- Holds the outer ring of a robot's tool-flange bearing in its housing and carries the shaft's front seal.
- Datum: the outer ring's front face; distances run outward.
- The outer ring is 78 mm inside and 86 mm outside. It stands 0.2 mm proud of the housing, which has six M3 threads on a 96 mm circle.
- The inner ring, up to 78 mm across, and the 75 mm shaft turn.
- The seal is 75 x 85 x 4.5 mm.
- A turning flange surrounds the place: 108 mm inside, with its floor at 8.5 mm. Screw heads must clear it too.
- The worst tilting moment is 115 N m. Grease is inside, welding dust outside.
- Make 1,000 a year.

One ring does both jobs in 8.5 mm of depth. I turn it from 6061-T6 tube, drill it and anodise it.

It is 104 mm across, which leaves 2 mm to the turning skirt, and 6 mm thick, which leaves 2.5 mm for low button heads. Six 3.4 mm holes lie on the 96 mm circle.

At the back a lip, 1.5 mm thick with an 81 mm bore, presses on the outer ring only; it clears the turning inner ring by 1.5 mm all round. The bearing stands proud of the housing, so the screws clamp the bearing before the ring can touch the housing.

In front of the lip an 85 mm seat, 4.5 mm deep, takes the seal flush, with a 0.5 mm chamfer to start it.

The tilting moment pulls the most loaded screw with 4 x 115 ÷ (6 x 0.096) = 800 N, against the 3.2 kN that an M3 button screw of class 08.8 bears before it breaks.

The model, in FreeCAD:

```python
"""Bearing retainer."""

import math
import FreeCAD as App
import Part
from FreeCAD import Vector

LEAD_IN = 0.5
CLEAR = {3: 3.4, 4: 4.5, 5: 5.5, 6: 6.6, 8: 9, 10: 11, 12: 13.5}


def polar(radius, angle):
    return radius * math.cos(math.radians(angle)), radius * math.sin(math.radians(angle))


def ring(pcd, count, first=0):
    return [polar(pcd / 2, first + 360 * k / count) for k in range(count)]


def broken(*profile, edge=LEAD_IN):
    """A turned profile of (radius, z), anticlockwise, with a lead-in on each square outside corner."""
    out = []
    for k, here in enumerate(profile):
        a, b = (Vector(*profile[i % len(profile)], 0) - Vector(*here, 0) for i in (k - 1, k + 1))
        if here[0] and b.cross(a).z > 0 and abs(a.dot(b)) < 1e-6 and min(a.Length, b.Length) > 2.5 * edge:
            out += [(here[0] + v.x * edge / v.Length, here[1] + v.y * edge / v.Length) for v in (a, b)]
        else:
            out.append(here)
    return out


RETAINER_SCREWS = ring(96, 6, 30)
BEARING_RETAINER = broken((40.5, 0), (52, 0), (52, 6), (42.5, 6), (42.5, 1.5), (40.5, 1.5))

points = [Vector(r, 0, z) for r, z in BEARING_RETAINER]
section = Part.Face(Part.makePolygon(points + points[:1]))
piece = section.revolve(Vector(0, 0, 0), Vector(0, 0, 1), 360)

screws = [Part.makeCylinder(CLEAR[3] / 2, 6, Vector(x, y, 0)) for x, y in RETAINER_SCREWS]

result = piece.cut(screws)
Part.show(result)
```
